- Ties the two uprights of a robot's column together and gives its cables something to be tied to.
- Two per robot, 4,000 a year.
- Datum: robot axis, floor. Outer faces of the uprights lie 220 mm from the axis in one column, 200 mm in the other, and reach x = ±65. Their inner edges lie at x = ±45 in the first column and ±25 in the second; the cables run up between them.
- Pilot holes for 4.2 mm tapping screws: x = ±55, heights 438 and 462 mm. Screw heads are 8 mm wide and 3.5 mm high.
- A curved cover of 234 mm inner radius closes over it.
- Load: about 50 N between the uprights while the column is handled before its trays are in.
- Dry, indoors.

The cover leaves little depth, so the part is thin. In the deeper column a screw head's outer edge lies at x = 59. With 2 mm sheet the head ends at y = 225.5, a radius of 233.1 mm at most, just inside the cover's 234.

So the part is a flat plate of 2 mm DC01, 130 × 44 mm, laser-cut and zinc plated. It ends flush with the uprights, where its corners reach a radius of 231.3 mm.

Two screws at each end, 24 mm apart, stop the frame from racking as a single one would not. The 5.5 mm holes give them play to meet the pilots. Three upright slots, 14 × 5 mm, take the cable ties. Their pitch is set by the 200 mm column, where the uprights cover everything beyond x = 25. At a pitch of 30 mm the outer two would span x = 27.5 to 32.5 mm and be covered. That would leave one open slot, while a tie round an upright cable needs two side by side. So the pitch is 20 mm: the outer slots end at x = 22.5, 2.5 mm clear of the uprights. The 50 N load is small for this section.

The model, in CadQuery:

```python
"""Cross beam, drawn flat about its middle, which sits 450 mm above the floor.

z = 0 lies on the uprights' outer faces; y points up and z away from the robot's axis.
"""

import cadquery as cq

SIDES = (1, -1)
CLEAR = {3: 3.4, 4: 4.5, 5: 5.5, 6: 6.6}  # ISO 273 clearance holes
RAIL_X = 55
SHEET_T = 2
CROSS_BEAM = (130, 44)
CROSS_PITCH = 24


def grid(width, depth):
    return [(a * width / 2, b * depth / 2) for a in SIDES for b in SIDES]


beam = (
    cq.Workplane("XY")
    .box(*CROSS_BEAM, SHEET_T, centered=(True, True, False))
    .edges("|Z")
    .fillet(4)
    .faces(">Z")
    .workplane(origin=(0, 0, 0))
    .pushPoints(grid(2 * RAIL_X, CROSS_PITCH))
    .hole(CLEAR[5])
    .rarray(20, 1, 3, 1)  # for cable ties, between the uprights of either column
    .slot2D(14, 5, 90)
    .cutThruAll()
)

result = beam
```
